Under an underwater vehicle's flooded hull, a removable cover closes a hand hole and carries the plates that trim the vehicle. Datum: the middle of the opening, on a skin of 170 mm outer radius.

- The opening is 230 mm along the hull and 142 mm across, with 6 mm corners, in a 5 mm skin.
- A ledge is bonded under the skin with a 0.15 mm glue line. It reaches 16 mm into the opening at each end and 8 mm at each side. It has M5 threads 106 mm ahead of and behind the middle, 14° each side of the keel line.
- Steel trim plates, 110 × 50 × 3 mm and 0.13 kg each, stack inside on two M5 studs 70 mm apart. There must be room for 21.
- Outside it must be flush. Water drains through it.
- One person changes plates at the waterside.
- Sea water; three a year.

A curved skin outside and flat seats inside, three times a year, is work for powder printing in PA12. It needs no tool, and the ribs come in one piece with the skin.

The skin is 5.15 mm thick, the hull's wall plus the glue line, so it lies flush on the ledge. The gap all round is 0.4 mm. Four countersunk M5 screws stand square to the curve.

Two ribs, 14 mm wide and as long as the plates' 50 mm, end in flat faces 19 mm in from the outer surface. Each takes a threaded insert for a stud. The blind hole is 11 mm deep and leaves about 6 mm of nylon under its tip. A full stack weighs 21 × 0.13 = 2.7 kg.

Two 16 mm holes on the centreline drain the hull. They are too narrow for most men's fingers, which are about 20 mm across at the middle joint, so a cover that sticks is pulled off with a wire hook in each. With a full stack it weighs about 3 kg: keep a hand under it as the last screw comes out.

The model, in build123d:

```python
"""Keel cover, built outer face up and turned over on the hull. x runs aft from the hull's nose, with the middle of the opening at x = 765; z = 0 is the hull's axis, and the outer skin's crown is at z = 170."""

from functools import cache
from math import cos, radians, sin
from typing import NamedTuple
from build123d import *

HULL_R, HULL_LENGTH = 170, 3265
NOSE_END, TAIL_START = 600, 2240
NOSE_ROWS = [(0, 0), (18, 54), (52, 88), (108, 118), (200, 142), (340, 160), (NOSE_END, HULL_R)]
TAIL_R = 46
TAIL_SLOPE = 0.22
WALL = 5
BOND = 0.15
HATCH_W = 142
CORNER = 6
LEDGE_END = 16
KEEL_HATCH = (650, 880)
COVER_GAP, COVER_SCREW_ANGLES, COVER_BOSS = 0.4, (76, 104), 14
DRAIN_D = 16
TRIM_PLATE = (110, 50, 3)
TRIM_STUDS = (-35, 35)
TRIM_RIB = 14
TRIM_DEPTH = 19
PITCH = {3: 0.5, 4: 0.7, 5: 0.8, 6: 1, 8: 1.25, 10: 1.5, 12: 1.75, 16: 2}
CLEAR = {3: 3.4, 4: 4.5, 5: 5.5, 6: 6.6, 8: 9, 12: 13}
INSERT_D, INSERT_L = 6, 10
UP = (0, 0, 1)
DOWN = (0, 0, -1)
AFT = (1, 0, 0)
STARBOARD = (0, 1, 0)
ON_FLOOR = (Align.CENTER, Align.CENTER, Align.MIN)


class Bore(NamedTuple):
    """A drilled hole: its mouth, its way in, its diameter and its full depth."""

    at: tuple
    along: tuple
    d: float
    depth: float
    kind: str = "plain"  # or "tap", "ream"
    blind: bool = False
    sink: float = 0

    @property
    def mouth(self):
        return Plane(self.at, z_dir=-Vector(self.along)).location

    @property
    def core_depth(self):
        return self.depth + 3 * PITCH[self.d] * (self.kind == "tap" and self.blind) if self.kind == "tap" else self.depth


def clearance(m, at, along, depth, countersunk=False):
    return Bore(at, along, CLEAR[m], depth, sink=2.24 * m * countersunk)


def polar(r, angle, z=0):
    return (r * cos(radians(angle)), r * sin(radians(angle)), z)


def section(*corners):
    """Half a turned piece on XZ. A corner is (radius, z), or (radius, z, chamfer)."""
    points = []
    for before, (r, z, *broken), after in zip(corners[-1:] + corners[:-1], corners, corners[1:] + corners[:1]):
        here = Vector(r, 0, z)
        points += [here + (Vector(n[0], 0, n[1]) - here).normalized() * broken[0] for n in (before, after)] if broken else [here]
    return Face(Wire.make_polygon(points))


def drill(holes):
    """Takes the holes out of the piece that is being built."""
    tools = []
    for hole in holes:
        r = hole.d / 2
        mouth = [(0, 0.5), (hole.sink / 2 + 0.5, 0.5), (r, r - hole.sink / 2)] if hole.sink else [(0, 0.5), (r, 0.5)]
        core = r - PITCH[hole.d] / 2 if hole.kind == "tap" else r
        steps = [(r, -hole.depth)] + [(core, -hole.depth), (core, -hole.core_depth)] * (core < r)
        end = steps + [(0, -hole.core_depth - 0.6 * core)] if hole.blind else [(r, -hole.depth - 0.5), (0, -hole.depth - 0.5)]
        tools.append(Solid.revolve(section(*mouth, *end), 360, Axis.Z).moved(hole.mouth))
    add(tools, mode=Mode.SUBTRACT)


def plan(span, width, corner, y=0, z=0):
    """A rectangle with rounded corners, seen from above: here the cover's outline."""
    with BuildSketch(Plane.XY.offset(z)) as opening:
        with Locations((sum(span) / 2, y)):
            RectangleRounded(span[1] - span[0], width, corner)
    return opening.sketch


KEEL = Plane((0, 0, 0), AFT, STARBOARD)


def tail_radius(x):
    """Myring's cubic."""
    run, drop, s = HULL_LENGTH - TAIL_START, HULL_R - TAIL_R, max(x - TAIL_START, 0)
    return HULL_R - (3 * drop / run - TAIL_SLOPE) * s**2 / run + (2 * drop / run - TAIL_SLOPE) * s**3 / run**2


def tail_slope(x):
    return (tail_radius(x + 1) - tail_radius(x - 1)) / 2


@cache
def meridian(depth=0):
    """Half the hull's long section, less a skin of that depth."""
    nose = Edge.make_spline([Vector(row) for row in NOSE_ROWS], [Vector(0, 1), Vector(1, 0)], scale=False)
    stations = [TAIL_START + k * (HULL_LENGTH - TAIL_START) / 5 for k in range(6)]
    tail = Edge.make_spline([Vector(x, tail_radius(x)) for x in stations], [Vector(1, 0), Vector(1, -TAIL_SLOPE).normalized()], scale=False)
    if depth:
        nose, tail = [Edge.make_spline([e @ (k / n) + (e % (k / n)).cross(Vector(0, 0, depth)) for k in range(n + 1)], [e % 0, e % 1], scale=False) for e, n in ((nose, 24), (tail, 8))]
    foot = Vector((tail @ 1).X, 0)
    return Face(Wire([nose, Edge.make_line(nose @ 1, tail @ 0), tail, Edge.make_line(tail @ 1, foot), Edge.make_line(foot, nose @ 0)]))


def zone(x0, x1, r0=-1, r1=HULL_R + 1):
    return Face(Wire.make_polygon([(x0, r0), (x1, r0), (x1, r1), (x0, r1)]))


def layer(x0, x1, outer, inner=None):
    """The long section between two stations and two depths under the skin; without the second, down to the axis."""
    cut = meridian(outer) & zone(x0, x1)
    return KEEL * (cut - meridian(inner) if inner else cut).face()


def cover_screw_holes(span):
    """Square to the skin."""
    ends = (span[0] + LEDGE_END - COVER_BOSS / 2, span[1] - LEDGE_END + COVER_BOSS / 2)
    return [clearance(5, (x, *polar(tail_radius(x), a)[:2]), tuple(Vector(tail_slope(x), *polar(-1, a)[:2]).normalized()), WALL + BOND, True) for x in ends for a in COVER_SCREW_ANGLES]


def trim_seat(span):
    """The middle of the face on which a keel cover carries its trim plates."""
    return Vector(sum(span) / 2, 0, round(tail_radius(sum(span) / 2)) - TRIM_DEPTH)


def trim_insert_holes(span):
    return [Bore(tuple(trim_seat(span) + (x, 0, 0)), UP, INSERT_D, INSERT_L + 1, blind=True) for x in TRIM_STUDS]


span = KEEL_HATCH

a, b = span
with BuildPart() as cover:
    with Locations(*[hole.at for hole in trim_insert_holes(span)]):
        Box(TRIM_RIB, TRIM_PLATE[1], TRIM_DEPTH + WALL, align=ON_FLOOR)
    revolve(layer(a, b, WALL / 2), Axis.X, mode=Mode.INTERSECT)
    revolve(layer(a, b, 0, WALL + BOND).rotate(Axis.X, 120), Axis.X, 120)
    extrude(plan((a + COVER_GAP, b - COVER_GAP), HATCH_W - 2 * COVER_GAP, CORNER), HULL_R + 1, mode=Mode.INTERSECT)
    drill(cover_screw_holes(span) + trim_insert_holes(span) + [Bore((x, 0, tail_radius(x) + 1), DOWN, DRAIN_D, WALL + 3) for x in (a + 3 * DRAIN_D, b - 3 * DRAIN_D)])

result = cover.part
```
